Both ends of a turntable's level axis have a motor. Its rotor hub needs an end piece that carries an encoder scale at one end of the axis and a slip ring at the other. We want one design for both: 40 a year.

Zero is the hub's end face, outward positive. The hub is Ø140 with a Ø108 pilot bore and six M6 threads, 12 deep, on Ø124. A magnet ring bonded on the hub ends flush with it; the cap must keep it from creeping off, but must not bear on it. Fixed windings reach to 8 with a bore of Ø175. A fixed deck, bore Ø202, ends at 27.

The scale is Ø200, bore 170, 10 thick, seated at 37, with six M4 on Ø184. The slip ring has a Ø45 body through the centre and a Ø74 flange at 47, with four M4 on Ø62. Top speed is 200°/s; the heavier load is 1 kg.

One turned piece in 6061-T6 has both seats, so the two ends of the axis share it. Scale and slip ring weigh 1 kg at most, so truth and reach decide the shape.

A 4 mm spigot of Ø107.96 centres the cap in the hub with 0.04 mm of play. The cap bears on the hub over Ø138 only. From 1 mm further out it widens to Ø156, which overlaps the magnet ring by 8 mm a side: the ring can't creep off, yet takes no clamping load.

The Ø156 body passes the windings with 9.5 mm to spare. Beyond the fixed deck a rim of Ø198, 8 mm thick, holds the scale, and clears the deck by 2 mm. The scale's pilot is Ø169.96.

Six M6 screws run through the body, with heads sunk 7 mm below its end. A 45.5 mm bore passes the slip ring.

The model, in CadQuery:

```python
"""Middle rotor cap. The hub's end face, zero in the brief, lies at z = 300 here."""

import math
import cadquery as cq

PITCH = {3: 0.5, 4: 0.7, 5: 0.8, 6: 1, 8: 1.25, 10: 1.5, 12: 1.75, 16: 2, 20: 2.5}  # ISO 261 coarse
CLEAR = {3: 3.4, 4: 4.5, 5: 5.5, 6: 6.6, 8: 9, 10: 11, 12: 13.5, 16: 18, 20: 22}  # ISO 273
COUNTERBORE = {4: 8, 5: 10, 6: 11, 8: 15, 10: 18, 12: 20}  # DIN 974
DRILL_POINT = 140
EDGE = 0.5
PILOT_FIT = 0.04  # pilots that centre an encoder's ring or a drive's housing: fine-turned or ground to IT7
ROTOR_STEP = 1  # a rotor's cap bears on the rotor or on its hub, never on both

ARM_X = 472
HOUSING_HUB_L = 110
MIDDLE_PAD_X = 444
RING_BORE = 170
RING_Z = 10
RING_T = 10
RING_TOP, RING_SEAT_D, RING_SEAT_T = RING_Z + RING_T, 198, 8
SLEEVE_FLANGE_T = 12
CAP_SPIGOT = 4
HUB_WALL = 16

motor_bore, motor_stack = 140, 110
slip_ring_body, slip_ring_flange = 45, 74
seat_z = ARM_X - MIDDLE_PAD_X + HOUSING_HUB_L  # face of the casting that carries the sleeve
deck_rise = 27  # from the stack to the encoder deck

face_z = seat_z + SLEEVE_FLANGE_T
stack_z = face_z + 40
stack_end = stack_z + motor_stack
deck_z = stack_end + deck_rise

start, keeper, ring, top = stack_end - CAP_SPIGOT, stack_end + ROTOR_STEP, deck_z + RING_Z, deck_z + RING_TOP
flange = ring - RING_SEAT_T

spigot_r = (motor_bore - 2 * HUB_WALL - PILOT_FIT) / 2
step_r = (motor_bore - 2) / 2
body_r = (motor_bore + HUB_WALL) / 2
seat_r = RING_SEAT_D / 2
pilot_r = (RING_BORE - PILOT_FIT) / 2
bore_r = (slip_ring_body + 0.5) / 2

# Half section with a lead-in on every square outside corner: up the outside, then down the bore
section = [
    (spigot_r - EDGE, start), (spigot_r, start + EDGE),
    (spigot_r, stack_end),
    (step_r - EDGE, stack_end), (step_r, stack_end + EDGE),
    (step_r, keeper),
    (body_r - EDGE, keeper), (body_r, keeper + EDGE),
    (body_r, flange),
    (seat_r - EDGE, flange), (seat_r, flange + EDGE),
    (seat_r, ring - EDGE), (seat_r - EDGE, ring),
    (pilot_r, ring),
    (pilot_r, top - EDGE), (pilot_r - EDGE, top),
    (bore_r + EDGE, top), (bore_r, top - EDGE),
    (bore_r, start + EDGE), (bore_r + EDGE, start),
]
part = cq.Workplane("XZ").polyline(section).close().revolve(360, (0, 0, 0), (0, 1, 0))

# Rotor screws, M6
part = (
    part.copyWorkplane(cq.Workplane("XY", origin=(0, 0, top)))
    .polarArray((motor_bore - HUB_WALL) / 2, 30, 360, 6)
    .cboreHole(CLEAR[6], COUNTERBORE[6], 7)
)

# Ring screws, M4 through the flange
part = (
    part.copyWorkplane(cq.Workplane("XY", origin=(0, 0, ring)))
    .polarArray(184 / 2, 0, 360, 6)
    .hole(4)
)

# Slip ring screws, M4 in blind holes
m, depth = 4, 10
drill = round(m - PITCH[m], 1)
drilled = depth + 3 * PITCH[m]
point = drill / 2 / math.tan(math.radians(DRILL_POINT / 2))
tap = (
    cq.Workplane("XZ")
    .polyline([(0, 0), (m / 2, 0), (m / 2, -depth), (drill / 2, -depth), (drill / 2, -drilled), (0, -drilled - point)])
    .close()
    .revolve(360, (0, 0, 0), (0, 1, 0))
    .val()
)
slip_screws = (
    cq.Workplane("XY", origin=(0, 0, top))
    .polarArray((slip_ring_flange - 12) / 2, 22.5, 360, 4)
    .eachpoint(lambda loc: tap.moved(loc))
)
result = part.cut(slip_screws)
```
